- Lower section of a laboratory stand's column. An arm carrying an ultrasonic head slides and swings on it. Datum: the top face of the base's socket.
- Below: the socket, threaded M10 x 1.5, 22 mm deep, with a 20 mm collar.
- Above: a second section, 268 mm between its end faces, with an M10 x 1.5 stud 16 mm long. The column's top must stand 786 mm above datum.
- Arm: bore 16.25 mm, with an O-ring inside that rubs on the rod and must pass the joint. In use the arm stays more than 160 mm above datum.
- Load: a 50 N push, 126 mm from the axis, plus 11 N of weight at 97 mm: 7.4 N m of bending.
- Screwed together by hand with spanners.
- 1,500 a year, for a bench wiped with 70% ethanol.

The column's height less the upper section leaves 786 - 268 = 518 mm between end faces. The rod is turned from 16 mm stainless bar, which gives the arm's bore 0.25 mm of play. It is screwed in, not welded, so free-cutting 303 will do.

The foot is an M10 stud 16 mm long. A neck 7.8 mm across and 3.15 mm long ends the thread before the shoulder, so the rod seats on its full face and stands square. Even if that neck took all the bending, it would see 7,400 / 46.6 mm³ = 159 MPa, below the steel's yield of about 240 MPa. The top is tapped 19 mm deep for the 16 mm stud, so there too the faces meet first.

Both ends have 0.5 mm chamfers, which spare the O-ring a sharp edge at the joint. The spanner flats, 13 mm across, lie 32 to 46 mm up, where the arm does not run in use.

The part in build123d (millimetres):

```python
"""Lower rod."""

from build123d import *

CUT = Mode.SUBTRACT
ROD_D = 16
LOWER_ROD_L = 518
ROD_AF = 13
ROD_FLAT_L = 14
LOWER_FLAT_Z = 39
ROD_CHAMFER = 0.5
ROD_THREAD, ROD_STUD_L, ROD_RELIEF, ROD_TAP_L = 10, 16, (7.8, 3.15), 19


def turned(*corners, mode=Mode.ADD):
    """Revolves corners (diameter, z) or (diameter, z, corner radius) about z."""
    with BuildSketch(Plane.XZ) as section:
        Polygon(*[(c[0] / 2, c[1]) for c in corners], align=None)
        for d, z, r in (c for c in corners if len(c) == 3):
            fillet(section.vertices().sort_by_distance((d / 2, z, 0))[0], r)
    return revolve(section.sketch, Axis.Z, mode=mode)


def tapped(d, pitch, depth, z, way, point=0.182):
    """Corners of a blind tapped hole that starts at z, from the drill's point to its mouth."""
    core, end = d - pitch, z + way * (depth + 2.5 * pitch)
    return [(0, end + way * point * core), (core, end), (core, z + way * depth), (d, z + way * depth), (d, z)]


def stud(d, length, relief, z, way):
    """Corners of a threaded stud that starts at z, from its relief to its tip."""
    neck, tip = z + way * relief[1], z + way * length
    return [(relief[0], z), (relief[0], neck), (d, neck), (d, tip - way * d / 10), (0.8 * d, tip), (0, tip)]


def flats(across, z, length):
    """Two spanner flats, square to y."""
    with Locations(*[(0, s * (across / 2 + 2), z) for s in (-1, 1)]):
        return Box(20, 4, length, mode=Mode.PRIVATE)


ROD_FOOT = [(ROD_D, ROD_CHAMFER), (ROD_D - 2 * ROD_CHAMFER, 0), *stud(ROD_THREAD, ROD_STUD_L, ROD_RELIEF, 0, -1)]

with BuildPart() as rod:
    turned(*ROD_FOOT, *tapped(ROD_THREAD, 1.5, ROD_TAP_L, LOWER_ROD_L, -1), (ROD_D - 2 * ROD_CHAMFER, LOWER_ROD_L), (ROD_D, LOWER_ROD_L - ROD_CHAMFER))
    add(flats(ROD_AF, LOWER_FLAT_Z, ROD_FLAT_L), mode=CUT)

result = rod.part
```
